This rear housing section of a miniature push rod carries the screw's thrust bearings, a gear train and the reducer. Take the screw's axis in the front face as datum. Two 8 × 3 mm angular contact bearings sit on that axis, back to back with a 0.7 shim between their inner rings. A 1.99 idler pin stands at 5.7 right. An 8 mm reducer enters 4 mm at 11.4 right, with a 4 mm nose. Gears 5.7, 6.9 and 5.7 over their tips turn on these axes, 7.0 to 8.8 behind the front face, and the screw ends at 10.3. A 2.2 lead with a 3.8 sleeve flange passes 6.9 left, and its grommet's 3.9 flange sits there against the rear plate. The section in front is 26.3 × 11, its left edge 10 from the axis, with 2 mm dowels at (6.1, ±3) and M1.2 tie screws at (-8.6, ±4.1) and (14.9, ±4.1). A let-in plate, 24.6 × 9.3 × 1.6, closes the rear, on two M1.2 screws at (12, 4.1) and (-4.7, -3.2). At its inner stop the rod's end, 8.4 square and 9 over its rounded corners, meets the front face round the bearing's seat. Thrust is 150 N either way; 1,000 a year.

Thrust and alignment decide this part. Both bearings bear on one 0.7 shoulder left between their seats, so push and pull both end in solid metal. The seats are 8.01 before plating and H7 after it. One cutter finishes both from the front in one holding, to a position of 0.018; the 6.9 hole in the shoulder lets it through.

The reducer's seat, the idler pin's hole and the dowel holes are cut in the same holding, which sets the gear centres. The gear room is then milled from the rear, with 0.3 round the idler and the reducer's gear. Round the screw's gear it opens to 8.6, so that the rear bearing can pass.

The lead has its own bay, 4.3 × 5.2, walled off from the gears. At the rear a rim 0.8 thick, notched at five screws, surrounds the cover plate and takes its side loads. The case is 6061-T6, 11 long, with about 1.5 of wall above the bearings.

The part in CadQuery (millimetres):

```python
"""Gear case."""

from math import radians, tan
import cadquery as cq

WIDTH, THICK, LENGTH, CORNER_R = 26.3, 11, 39, 1
FRONT_L, MAIN_L = 3, 25
CASE_L = LENGTH - FRONT_L - MAIN_L
REAR_L = 1.6
RIM = 0.8
RIM_R = 1.5
CASE_Y = FRONT_L + MAIN_L
ROD_X = 10
MIDDLE_U = WIDTH / 2 - ROD_X  # u runs right from the rod's axis, and v up
EDGE_BREAK, LEAD_IN = 0.1, 0.3
CLEAR_D = 1.3
PILOT_D = 1.1
CASE_PILOT_DEPTH = 3.8
SINK_D = 2.2
NOTCH_W = 1.5
SCREW_EDGE = 1.4
SCREW_V = THICK / 2 - SCREW_EDGE
LEFT_SCREWS = [(SCREW_EDGE - ROD_X, side * SCREW_V) for side in (1, -1)]
RIGHT_SCREWS = [(WIDTH - SCREW_EDGE - ROD_X, side * SCREW_V) for side in (1, -1)]
CORNER_SCREWS = LEFT_SCREWS + RIGHT_SCREWS
CASE_SCREW = (12, SCREW_V)
REAR_SCREWS = CORNER_SCREWS + [CASE_SCREW]  # each under a notch in the rim
PLATE_SCREWS = [CASE_SCREW, (-4.7, -3.2)]
DOWEL_D = 2
DOWEL_PLAY = 0.03
DOWEL_HOLE = 3
MAIN_DOWELS = [(6.1, side * 3) for side in (1, -1)]
BEARING_D = 8
BEARING_W = 3
SHOULDER_D = 6.9
SHOULDER = 0.7
BEARING_SEAT_D, SEAT_LEAD_IN, REAR_RECESS_D = BEARING_D + 0.01, 0.2, 8.6  # the seats are H7 once plated
BEARING_Y = CASE_Y + 0.1
SHOULDER_Y = BEARING_Y + BEARING_W
FLOOR_Y = SHOULDER_Y + SHOULDER + BEARING_W  # floor of the gear room
MODULE = 0.3
GEAR_TEETH = 17
IDLER_TEETH = 21
GEAR_ROOM = 0.3
IDLER_U = MODULE * (GEAR_TEETH + IDLER_TEETH) / 2
MOTOR_U = 2 * IDLER_U
MOTOR_D = 8
MOTOR_PLAY = 0.05
GEARBOX_SEAT = 4
NOSE_HOLE = 4.5
BAY_LEFT = -9.2
BAY_RIGHT = -4.9
BAY_U, BAY_W = (BAY_LEFT + BAY_RIGHT) / 2, BAY_RIGHT - BAY_LEFT
CABLE_BAY_L, CABLE_BAY_H, CABLE_BAY_R, CABLE_HOLE, CABLE_U = FLOOR_Y - CASE_Y, 5.2, 2, 4, -6.9


def rounded(width, height, radius):
    return cq.Sketch().rect(width, height).vertices().fillet(radius)


def section_block(length):
    """A length of the body's section, its edges broken."""
    return (
        cq.Workplane("XY", origin=(MIDDLE_U, 0, 0))
        .placeSketch(rounded(WIDTH, THICK, CORNER_R))
        .extrude(-length)
        .faces("|Z")
        .edges()
        .chamfer(EDGE_BREAK)
    )


def turned(points):
    """The solid of a half section of (radius, z) points."""
    return cq.Workplane("XZ").polyline(points).close().revolve(360, (0, 0, 0), (0, 1, 0))


def hole(diameter, depth, lead_in=0, point=True):
    """What a 140 degree drill or a flat-bottomed tool takes out below z = 0."""
    r = diameter / 2
    mouth = [(r + lead_in, 0), (r, -lead_in)] if lead_in else [(r, 0)]
    return turned([(0, 0), *mouth, (r, -depth), (0, -depth - r * tan(radians(20)) * point)])


def cut(body, tool, places, z=0):
    """Takes the tool out of the body at each place on the face at height z."""
    for u, v in places:
        body = body.cut(tool.translate((u, v, z)))
    return body


def cut_from_rear(body, tool, length, places):
    return cut(body, tool.rotate((0, 0, 0), (1, 0, 0), 180), places, -length)


def notches(places, width=NOTCH_W):
    """Slots that open screw recesses or holes to the top or the bottom face."""
    return (
        cq.Workplane("XY", origin=(0, 0, -CASE_L))
        .pushPoints([(u, v + SCREW_EDGE * v / SCREW_V) for u, v in places])
        .rect(width, 2 * SCREW_EDGE)
        .extrude(REAR_L)
    )


def tip_diameter(teeth):
    return MODULE * (teeth + 2)


def gear_room():
    """Centre and diameter of the room round each gear; that of the screw's gear also lets the rear bearing pass."""
    return [(0, REAR_RECESS_D), *[(u, tip_diameter(teeth) + 2 * GEAR_ROOM) for u, teeth in ((IDLER_U, IDLER_TEETH), (MOTOR_U, GEAR_TEETH))]]


# seat of the rear plate
seat = (
    cq.Workplane("XY", origin=(MIDDLE_U, 0, -CASE_L))
    .placeSketch(rounded(WIDTH - 2 * RIM, THICK - 2 * RIM, RIM_R))
    .extrude(REAR_L)
)
case = section_block(CASE_L).cut(seat)
case = case.newObject(case.faces("<Z").val().innerWires()[0].Edges()).chamfer(SEAT_LEAD_IN)
case = cut_from_rear(case, hole(SINK_D, REAR_L, point=False), CASE_L, REAR_SCREWS)
case = case.cut(notches(REAR_SCREWS))
for u, diameter in gear_room():
    case = cut_from_rear(case, hole(diameter, LENGTH - FLOOR_Y, point=False), CASE_L, [(u, 0)])
case = cut(case, hole(BEARING_SEAT_D, SHOULDER_Y - CASE_Y, SEAT_LEAD_IN, point=False), [(0, 0)])
case = cut_from_rear(case, hole(BEARING_SEAT_D, BEARING_W, SEAT_LEAD_IN, point=False), FLOOR_Y - CASE_Y, [(0, 0)])
case = cut(case, hole(MOTOR_D + MOTOR_PLAY, GEARBOX_SEAT, LEAD_IN, point=False), [(MOTOR_U, 0)])
for u, diameter in ((CABLE_U, CABLE_HOLE), (0, SHOULDER_D), (IDLER_U, DOWEL_D + DOWEL_PLAY), (MOTOR_U, NOSE_HOLE)):
    case = cut(case, hole(diameter, CASE_L, point=False), [(u, 0)])

# cable bay, walled off from the gears
cable_bay = (
    cq.Workplane("XY", origin=(BAY_U, 0, 0))
    .placeSketch(rounded(BAY_W, CABLE_BAY_H, CABLE_BAY_R))
    .extrude(-CABLE_BAY_L)
)
case = case.cut(cable_bay)
case = cut(case, hole(CLEAR_D, CASE_L, point=False), CORNER_SCREWS)
case = cut(case, hole(DOWEL_D + DOWEL_PLAY, DOWEL_HOLE, EDGE_BREAK), MAIN_DOWELS)
case = cut_from_rear(case, hole(PILOT_D, CASE_PILOT_DEPTH), CASE_L - REAR_L, PLATE_SCREWS)

result = case
```
